In a tree shear, a link pulls the second jaw shut through a short pin in a fork. There is one at the front and one at the rear, so 300 are needed a year.

Measured along the pin from the fork's inner face:

- inner lug, 0 to 7.9 mm, with a 45 mm hole;
- link with a hardened steel bush of 45 mm bore, 8.4 to 33.4 mm;
- outer lug, 33.9 to 41.9 mm, with a 45 mm hole and, 37 mm from the pin's axis, an M8 thread.

A cylinder barrel sweeps past 1.2 mm from the inner face. Outside the outer lug there are 5.6 mm to the body's wall.

Requirements:

- carry a pull of up to 165 kN, with no more than 100 kN on one lug;
- turn in the bush but not in the lugs, and stay in place endwise;
- bring grease to the middle of the bush from a standard nipple;
- let nothing stand out at the inner end.

With a barrel passing 1.2 mm away, the grease nipple cannot stand on the end face. It sits at the bottom of a pocket 20 mm wide and 11 mm deep, where its 10 mm height disappears. From there a drilling leads to a 5 mm cross hole at the middle of the bush. The hole opens on the side that carries no load, so it does not break the bearing surface where the bush presses.

The pocket weakens the pin where the inner lug shears it. There 1,273 mm2 remain, and 100 kN gives 79 MPa, which is low for tempered 42CrMo4. The outside is induction hardened and ground to 44.95 mm for the steel bush.

The outer end has two M8 threads, 24 mm apart. A thin plate with sunk screws fits the 5.6 mm there. A third screw holds it to the outer lug, and two screws off the axis stop the pin from turning, which one central screw would not. They would also let the pin in half a turn round, with the grease hole on the loaded side, so it is fitted with that hole pointing away from the lug's M8 thread. The pin is 41.9 mm long and flush with both lugs.

The model, in build123d:

```python
"""Link pin."""

from math import hypot
from build123d import *

T8 = 7.94
T16 = 15.88
T19 = 19.05
M8 = (8, 1.25, 6.8)
M8_FINE = (8, 1, 7)
DRILL_POINT = 0.3  # height of a drill's cone, in diameters
PIN_D = 45
SHAFT_PLAY = 0.05
NEAR_OUT = 160  # the first jaw's outer face, from the middle plane of the shear's head
NEAR_IN = NEAR_OUT - T19
LINK_OUT = NEAR_IN - 0.8
LINK_IN = LINK_OUT - T16
LINK_BUSH_L = 25
SIDE_PLAY = 0.5
FAR_OUT = LINK_IN - SIDE_PLAY - T8  # the fork's inner face, from the same plane; the inner lug lies between barrel and link
LUG_IN = LINK_IN + LINK_BUSH_L + SIDE_PLAY
LUG_OUT = LUG_IN + T8
PIN_END_SCREWS, PIN_END_THREAD = [(0, -12), (0, 12)], 14
PIN_NIPPLE_ROOM, GREASE_WAY_D = (20, 11), 5


def chamfered(corners):
    """The points of a turned contour; a corner (r, z, size) is chamfered."""
    points = []
    for before, (r, z, *size), after in zip(corners[-1:] + corners[:-1], corners, corners[1:] + corners[:1]):
        for other in (before, after) if size else ():
            share = size[0] / hypot(other[0] - r, other[1] - z)
            points.append((r + (other[0] - r) * share, z + (other[1] - z) * share))
        if not size:
            points.append((r, z))
    return points


def section(corners):
    """Half the section of a round piece, to be revolved about z."""
    with BuildSketch(Plane.XZ) as half:
        Polygon(*chamfered(corners), align=None)
    return half.sketch


def drill_depth(thread, depth):
    """A blind tapped hole is drilled three pitches deeper than its thread."""
    return depth + 3 * thread[1]


def drilled(d, depth):
    with BuildPart() as hole:
        revolve(section([(0, 0), (d / 2, 0), (d / 2, -depth), (0, -depth - DRILL_POINT * d)]), Axis.Z)
    return hole.part


def tapped(thread, depth, deep=None):
    with BuildPart() as hole:
        add(drilled(thread[2], deep or drill_depth(thread, depth)))
        Cylinder(thread[0] / 2, depth, align=BELOW)
    return hole.part


ABOVE, BELOW = (Align.CENTER, Align.CENTER, Align.MIN), (Align.CENTER, Align.CENTER, Align.MAX)
FLIP = Rot(180, 0, 0)
PIN_R, LINK_PIN_L = (PIN_D - SHAFT_PLAY) / 2, LUG_OUT - FAR_OUT
LINK_PIN_SHAPE = [(0, 0), (PIN_R, 0, 1.5), (PIN_R, LINK_PIN_L, 0.5), (0, LINK_PIN_L)]
GREASE_WAY_AT, NIPPLE_THREAD = T8 + SIDE_PLAY + LINK_BUSH_L / 2, 7.2
GREASE_WAY_L = GREASE_WAY_AT + GREASE_WAY_D - PIN_NIPPLE_ROOM[1]

with BuildPart() as pin:
    revolve(section(LINK_PIN_SHAPE), Axis.Z)
    Cylinder(PIN_NIPPLE_ROOM[0] / 2, PIN_NIPPLE_ROOM[1], align=ABOVE, mode=Mode.SUBTRACT)
    with Locations(Pos(0, 0, PIN_NIPPLE_ROOM[1]) * FLIP):
        add(tapped(M8_FINE, NIPPLE_THREAD, GREASE_WAY_L), mode=Mode.SUBTRACT)
    with Locations(Pos(0, 0, GREASE_WAY_AT) * Rot(0, 90, 0)):
        Cylinder(GREASE_WAY_D / 2, PIN_D, align=ABOVE, mode=Mode.SUBTRACT)
    with Locations(*[(x, y, LINK_PIN_L) for x, y in PIN_END_SCREWS]):
        add(tapped(M8, PIN_END_THREAD), mode=Mode.SUBTRACT)

result = pin.part
```
